The chuck needs a plate for its name and serial number. It goes on the painted front wall of an aluminium housing, a flat face 147 wide and 32.3 high. The wall already has two 1.7 mm holes at mid-height, 59.6 apart, for no. 0 drive screws with 3.2 mm heads.

The number is stamped in as each chuck is finished, in characters up to 5 mm high, and needs a marked space of its own. The plate gets wet with coolant and wiped with rags, so the marking can't be just ink. We make 200 chucks a year, one plate on each.

Coolant and rags call for bare metal with cut markings. I use 0.8 mm aluminium 5052, laser-cut, engraved and deburred, which needs no tooling at 200 a year and stamps easily.

The plate is 64.5 × 25.4 mm, so it leaves about 3.5 mm of wall above and below. Two 2.1 mm holes, 59.6 apart, clear the drive screws.

A frame line runs 2.4 mm inside the edge and bends round each hole at 3.6 mm radius, clear of the 3.2 mm heads. A second line marks a 50 × 6 mm panel for the number, just below the middle, which leaves 9.4 mm above it for the name. With frame and panel alone the chuck would go out nameless, so MAGNETIC SINE PLATE is engraved in that space, as deep as the lines. The letters are 4 mm high, and the name runs 52.5 mm across, clear of the frame's bends round the holes. The lines are 0.45 wide and 0.3 deep, with 0.5 mm of metal left behind them.

The model, in FreeCAD:

```python
"""Nameplate."""

import math

import FreeCAD as App
import Part
from FreeCAD import Vector

LABEL_W = 64.5
LABEL_H = 25.4
LABEL_T = 0.8
LABEL_HOLES, LABEL_HOLE_D = (-29.8, 29.8), 2.1
BORDER, LOBE_R, PANEL_W, PANEL_H, PANEL_Y = 2.4, 3.6, 50, 6, -2.6
LINE_W, LINE_DEPTH = 0.45, 0.3
NAME, NAME_Y = "MAGNETIC SINE PLATE", 5.3
LETTER_W, LETTER_H, LETTER_PITCH = 2.1, 4, 2.8
# Straight strokes from key to key of a number pad: 1 is at the lower left, 9 at the upper right
LETTERS = {
    "A": "1793 46",
    "C": "9713",
    "E": "9713 45",
    "G": "971365",
    "I": "82",
    "L": "713",
    "M": "17593",
    "N": "1739",
    "P": "17964",
    "S": "974631",
    "T": "79 82",
}


def polygon(corners):
    """A closed outline on the top of the label."""
    points = [Vector(x, y, LABEL_T) for x, y in corners]
    return Part.makePolygon(points + points[:1])


def label_fields():
    """The outlines that the two engraved lines follow: the frame and the number panel."""
    x, y = LABEL_W / 2 - BORDER, LABEL_H / 2 - BORDER
    left, right = LABEL_HOLES
    # half the height of the lobe's mouth on the field's short sides
    mouth = math.sqrt(LOBE_R**2 - (x - right) ** 2)
    upper = [
        Vector(x, mouth, LABEL_T),
        Vector(x, y, LABEL_T),
        Vector(-x, y, LABEL_T),
        Vector(-x, mouth, LABEL_T),
    ]
    lower = [
        Vector(-x, -mouth, LABEL_T),
        Vector(-x, -y, LABEL_T),
        Vector(x, -y, LABEL_T),
        Vector(x, -mouth, LABEL_T),
    ]
    left_lobe = Part.Arc(upper[-1], Vector(left + LOBE_R, 0, LABEL_T), lower[0])
    right_lobe = Part.Arc(lower[-1], Vector(right - LOBE_R, 0, LABEL_T), upper[0])
    field = Part.Wire(
        Part.makePolygon(upper).Edges
        + [left_lobe.toShape()]
        + Part.makePolygon(lower).Edges
        + [right_lobe.toShape()]
    )
    panel = polygon(
        [
            (-PANEL_W / 2, PANEL_Y - PANEL_H / 2),
            (PANEL_W / 2, PANEL_Y - PANEL_H / 2),
            (PANEL_W / 2, PANEL_Y + PANEL_H / 2),
            (-PANEL_W / 2, PANEL_Y + PANEL_H / 2),
        ]
    )
    return field, panel


def name_strokes():
    """The corners of each stroke of the name."""
    pen = LINE_W / 2
    for i, letter in enumerate(NAME):
        middle = (i - (len(NAME) - 1) / 2) * LETTER_PITCH
        for path in LETTERS.get(letter, "").split():
            keys = [divmod(int(key) - 1, 3) for key in path]
            points = [
                (
                    NAME_Y + (row - 1) * (LETTER_H - LINE_W) / 2,
                    middle + (column - 1) * (LETTER_W - LINE_W) / 2,
                )
                for row, column in keys
            ]
            for ends in zip(points, points[1:]):
                (y1, x1), (y2, x2) = sorted(ends)
                # level strokes end upright, all others end level
                right, left = (x2, x1) if y1 == y2 else (x1, x2)
                yield [
                    (x1 - pen, y1 - pen),
                    (right + pen, y1 - pen),
                    (x2 + pen, y2 + pen),
                    (left - pen, y2 + pen),
                ]


label = Part.makeBox(LABEL_W, LABEL_H, LABEL_T, Vector(-LABEL_W / 2, -LABEL_H / 2, 0))
for x in LABEL_HOLES:
    label = label.cut(Part.makeCylinder(LABEL_HOLE_D / 2, LABEL_T, Vector(x, 0, 0)))

depth = Vector(0, 0, -LINE_DEPTH)
for field in label_fields():
    face = Part.Face(field)
    outer = face.makeOffset2D(LINE_W / 2).extrude(depth)
    inner = face.makeOffset2D(-LINE_W / 2).extrude(depth)
    label = label.cut(outer.cut(inner))
for corners in name_strokes():
    stroke = Part.Face(polygon(corners)).extrude(depth)
    label = label.cut(stroke)

result = label.removeSplitter()
Part.show(result)
```
